- Sets a fabric guide's holder 81 mm below a robot's force sensor.
- Datum: sensor's lower face, 0, on the tool axis. Depths count downward; angles count from X, anticlockwise seen from above.
- Sensor: a centring recess 14 mm across and 3 mm deep; three M5 threads on a 13 mm radius at 90°, 210° and 330°; a hole for a 4 mm dowel at X = 28 mm.
- The dowel is pressed into this part and slips into the sensor.
- Holder, at 81: a round pilot, 39.9 mm across and 3 mm high; three M5 screws on a 28 mm radius at the same angles, entering by 14 mm; a 4 mm dowel at X = 28 mm, standing out by 6 mm.
- Load: 25 N sideways, 164 mm below the datum.
- Keep it light; 80 mm diameter at most.
- 2,000 a year.

The load is small: 25 N × 0.164 m is 4 Nm at the sensor. Acetal is stiff enough at this size, is light and turns cleanly, so I turn the part from black rod, to 72 mm across.

The sensor's screws lie close to the axis and the holder's far out. That gives a cup: an 8 mm floor at the top, with three 5.5 mm holes, and a 40 mm bore open downward, through which a key reaches the screws. The bore's mouth also centres the holder.

The wall is 16 mm thick, since it must hold the outer threads. They are 15.5 mm deep, three diameters, because plastic threads strip sooner than metal ones.

A pilot 13.9 mm across and 2.5 mm high finds the sensor without touching its recess's floor. The upper dowel hole is reamed to 3.97 mm to grip, the lower one to 4.01 mm to slip.

The model, in OpenSCAD:

```openscad
// Tool spacer.

$fn = 96;

PITCH = 0.8;      // M5
CLEARANCE = 5.5;  // M5
PRESS = 0.015;
BEARING_FIT = 0.005;
LEAD_IN = 0.5;

sensor_circle = 13;
sensor_pilot_r = 7;
sensor_pilot = 3;
sensor_dowel = 4;
sensor_dowel_circle = 28;
sensor_dowel_depth = 6;

spacer_r = 36;
spacer_height = 81;
spacer_bore_r = 20;
spacer_floor = 8;
spacer_circle = 28;
spacer_angles = [90, 210, 330];
spacer_thread = 15.5;
spacer_chamfer = 1;

eps = 0.01;

module circle_of(radius, angles, z = 0) {
    for (a = angles)
        rotate([0, 0, a]) translate([radius, 0, z]) children();
}

function drill_depth(thread, pitch) = thread + 2 * pitch;

// A hole down from the current place.
module bore(diameter, depth) {
    translate([0, 0, -depth]) cylinder(d = diameter, h = depth + eps);
}

// A blind thread down from the current place.
module tapped(size, thread, pitch = PITCH) {
    bore(size, thread);
    bore(size - pitch, drill_depth(thread, pitch));
}

// A blind reamed hole down from the current place.
module reamed(diameter, depth) {
    bore(diameter, depth);
    bore(round(diameter) - 0.2, depth + 1);
}

module spacer_profile() {
    pilot = sensor_pilot_r - 0.05;
    top = sensor_pilot - 0.5;
    c = spacer_chamfer;
    polygon([
        [0, -spacer_floor],
        [spacer_bore_r, -spacer_floor],
        [spacer_bore_r, -spacer_height + LEAD_IN],
        [spacer_bore_r + LEAD_IN, -spacer_height],
        [spacer_r - c, -spacer_height],
        [spacer_r, -spacer_height + c],
        [spacer_r, -c],
        [spacer_r - c, 0],
        [pilot, 0],
        [pilot, top - LEAD_IN],
        [pilot - LEAD_IN, top],
        [0, top]
    ]);
}

difference() {
    rotate_extrude($fn = 192) spacer_profile();

    circle_of(sensor_circle, spacer_angles)
        bore(CLEARANCE, spacer_floor + eps);

    circle_of(spacer_circle, spacer_angles, -spacer_height)
        rotate([180, 0, 0]) tapped(5, spacer_thread);

    translate([sensor_dowel_circle, 0, 0])
        reamed(sensor_dowel - 2 * PRESS, sensor_dowel_depth);

    translate([sensor_dowel_circle, 0, -spacer_height])
        rotate([180, 0, 0])
            reamed(sensor_dowel + 2 * BEARING_FIT, sensor_dowel_depth + 0.5);
}
```
